3,000 of these a year drive the belt that lifts an autosampler's gripper. Datum: the motor's mounting face, z=0, on the shaft's axis.
- Shaft: 5 mm, ends at z=11, with a flat 0.5 mm deep from z=2.5 to the end. Torque 25 N mm, both ways.
- The motor's mounting plate reaches z=2.5.
- Belt: GT2, 2 mm pitch, 4 mm wide, running at z=5 to 9. The driven pulley has 16 teeth; the ratio is 1:1.
- The driven pulley has a flange on the motor's side of the belt, at z=4.6. The belt must not wander off the other way.
- A cover closes the space at z=12.8. Screw heads round the shaft leave a radius of 13 mm.
- It runs dry, and nothing may need tightening later.

For 1:1 the pulley needs 16 teeth, which makes it 9.7 mm across. The belt's pull is only 25 N mm / 5.1 mm = 4.9 N, so moulded acetal will do.

There is one flange, 13 mm across, on the outer end, 0.4 mm from the belt. The driven pulley's flange guards the other edge. With a single flange the teeth draw straight out of the mould, without slides.

The bore is D-shaped, 4.95 mm for the 5 mm shaft. The flat carries the torque and the press fit holds the pulley, so there is no set screw to work loose. All 8 mm of its length sit on the shaft's flat.

The toothed part is 6.5 mm long for a 4 mm belt. Should the pulley creep outwards, the cover stops it after 1.9 mm. Its teeth then start at z=4.8, and the belt still runs on them.

The part in CadQuery (millimetres):

```python
"""Motor pulley. Here z=0 is the flange's face toward the belt, at z=9.4 from the motor's mounting face; +Z points away from the motor."""

from math import radians, sqrt, tan
import cadquery as cq

DRAFT = 0.6
PULLEY_TEETH = 16
PULLEY_R = 4.84


def boss(d, z0, z1, angle=DRAFT):
    """A round boss, d across at z1 and wider by its draft at z0."""
    root = d / 2 + abs(z1 - z0) * tan(radians(angle))
    return (
        cq.Workplane("XZ")
        .polyline([(0, z0), (root, z0), (d / 2, z1), (0, z1)])
        .close()
        .revolve(360, (0, 0, 0), (0, 1, 0))
    )


def shaft_section(d, z0):
    """A 5 mm motor shaft with its flat."""
    flat = d / 2 - 0.5
    x = sqrt((d / 2) ** 2 - flat**2)
    return (
        cq.Workplane("XY", origin=(0, 0, z0))
        .moveTo(-x, flat)
        .threePointArc((0, -d / 2), (x, flat))
        .close()
    )


pulley = (
    cq.Workplane("XY")
    .circle(PULLEY_R)
    .extrude(-6.5)
    .cut(
        cq.Workplane("XY")
        .polarArray(PULLEY_R - 0.15, 0, 360, PULLEY_TEETH)
        .circle(0.6)
        .extrude(-6.5)
    )
    .union(boss(13, 0, 1.5))
    .cut(shaft_section(4.95, -6.5).extrude(8))
)

result = pulley
```
